There's a hand hole in the side of a robot's forearm, for reaching the cable harness inside. It needs a lid. The hole is a slot with round ends, 160 × 60 mm. Round it is a milled flat land with the same centre and shape, 192 × 92 mm. Two M6 threads lie on the slot's long axis, 88 mm to each side of its centre.

The forearm turns through 300° each way in a hall full of fine wood dust, so the lid must stay on and keep dust out. It carries no load beyond a knock. It comes off only for repairs. 1,500 a year.

The land is flat, so the lid can be a flat plate: DC01 sheet, cut by laser in one pass with its holes, then powder-coated. At this number a stamping tool would save little on such a plain shape.

I make it 192 × 92 mm with round ends, the full size of the land. That gives a 16 mm overlap all round for a bead of sealing compound, and leaves no ledge for dust.

Only two screws hold it, 176 mm apart, so the sheet itself must keep the long sides down. I choose 3 mm for that stiffness. The holes are 6.6 mm, plain clearance for M6.

CAD program (CadQuery, mm):

```python
"""Hatch cover.

The origin lies on the axis that the forearm turns about, which is y. The land is at x = 94, and the slot's centre at y = 560, z = 0; its long axis runs along y, and the lid's outside faces +x.
"""

import cadquery as cq

CLEARANCE = {6: 6.6}  # ISO 273

SHEET = 3
HATCH, HATCH_FACE = [(610, 0, 30), (510, 0, 30)], 94
HATCH_SCREWS = [(472, 0), (648, 0)]

(y1, _, r), (y2, _, _) = HATCH
width = 2 * (r + 16)

cover = (
    cq.Workplane("YZ", origin=(HATCH_FACE, 0, 0))
    .pushPoints([((y1 + y2) / 2, 0)])
    .slot2D(y1 - y2 + width, width)
    .extrude(SHEET)
    .faces(">X")
    .workplane(origin=(0, 0, 0))
    .pushPoints(HATCH_SCREWS)
    .hole(CLEARANCE[6])
)

result = cover
```
